Each front axle of a skid-steered orchard vehicle needs an outer bearing, held off the chassis with the drive chain running behind it. Design the piece that carries this bearing. Sizes are from the axle's centre line and the outer face of the chassis flange.

- Flange: a steel plate 176 mm high and at least 160 mm long, welded on.
- Bearing unit: its foot lies 104 mm out, facing outward, with two M14 bolts 65 mm before and behind the axle. The bolts can be turned only from outside.
- A 40 mm spacer tube turns round the axle and passes through.
- Chain: 36 mm wide about a line 33 mm out, 111 mm high, leaving to the rear.
- A front plate of 4 mm S235, cut to suit, will close the front, welded to the flange and to this piece.
- Loads at the bearing's balls, 123 mm out: 12 kN upright and 9.4 kN to the rear.
- Mud and stones; 120 a year.

The chain must leave to the rear, so the support can't be a closed pot. I fold 4 mm S235 into a bridge: a 160 mm long face for the bearing, and a leg above and below the chain. Laser and press brake make it in two bends.

The legs splay by 10° and widen to about 157 mm at the flange, which fits its 176. They clear the chain by 10 mm at the tightest corner.

The upright load becomes a couple in the legs: 12 × 123 / 154 = 9.6 kN each, or 15 MPa over 160 × 4 mm. The rearward pull bends both legs in their own plane: 9,400 × 123 / 34,100 = 34 MPa. Alone, the legs would fail under the upright shear, 6 kN on each across its 4 mm: 6,000 × 50 / 427 = 700 MPa, of which their splay takes off only a fifth, against a yield of 235 MPa.

So the front plate is their web, and must be welded to the flange, the face and both legs before the bracket is loaded. With 80 mm of its height left uncut it bears 12,000 / (80 × 4) = 38 MPa. It stands 82 mm before the axle, so the upright load also twists the bracket, and pushes one leg forward and the other back with 12 × 82 / 120 = 8.2 kN: 8,200 × 100 / 17,070 = 48 MPa. The legs then bear 15 + 34 + 48 = 97 MPa at most, and mild steel is enough.

The centre hole is 46 mm, 3 mm clear round the spacer. The bolt holes are 16.8 mm, for M14 weld nuts behind the face that need no spanner.

The part in CadQuery (millimetres):

```python
"""Bracket bridge. From the axle's centre line, X points to the rear and Z outward; z = 0 is the inner side of the bearing's face, 100 mm out from the flange."""

import math
import cadquery as cq

sin = lambda a: math.sin(math.radians(a))
cos = lambda a: math.cos(math.radians(a))
SIDES = (-1, 1)
BEND_R = {1: 1.5, 1.2: 1.5, 1.5: 2, 2: 2.5, 3: 4, 4: 5, 6: 8}  # inside radius by sheet thickness
NUT_HOLE = {5: 7, 10: 12.5, 14: 16.8, 16: 18.8}
UNIT_BOLTS = 130
UNIT_BOLT = 14
HALF = 190
SPACER_HOLE = 46
BRACKET_X, BRACKET_T, BRACKET_W, BRACKET_TIP, BRACKET_SLOPE = 300, 4, 160, 53, 10
FLANGE_T = 6

BRACKET_OUT = BRACKET_X - HALF - FLANGE_T
BRACKET_LEG = (BRACKET_OUT - BRACKET_T - BEND_R[BRACKET_T] * (1 - sin(BRACKET_SLOPE))) / cos(BRACKET_SLOPE)

x, y = BRACKET_W / 2, BRACKET_TIP
inner = BEND_R[BRACKET_T]
outer = inner + BRACKET_T
angle = 90 - BRACKET_SLOPE


def bend(r, a, leg=0):
    """Point (y, z) on the bend at radius r, turned down by a, then leg further along the tangent."""
    return (y + r * sin(a) + leg * cos(a), -inner + r * cos(a) - leg * sin(a))


bridge = (
    cq.Workplane("YZ")
    .moveTo(0, 0)
    .lineTo(y, 0)
    .threePointArc(bend(inner, angle / 2), bend(inner, angle))
    .lineTo(*bend(inner, angle, BRACKET_LEG))
    .lineTo(*bend(outer, angle, BRACKET_LEG))
    .lineTo(*bend(outer, angle))
    .threePointArc(bend(outer, angle / 2), (y, BRACKET_T))
    .lineTo(0, BRACKET_T)
    .close()
    .extrude(x, both=True)
    .mirror("XZ", union=True)
)
bridge = (
    bridge.faces(">Z")
    .workplane(origin=(0, 0, BRACKET_T))
    .hole(SPACER_HOLE)
    .pushPoints([(s * UNIT_BOLTS / 2, 0) for s in SIDES])
    .hole(NUT_HOLE[UNIT_BOLT])
)

result = bridge
```
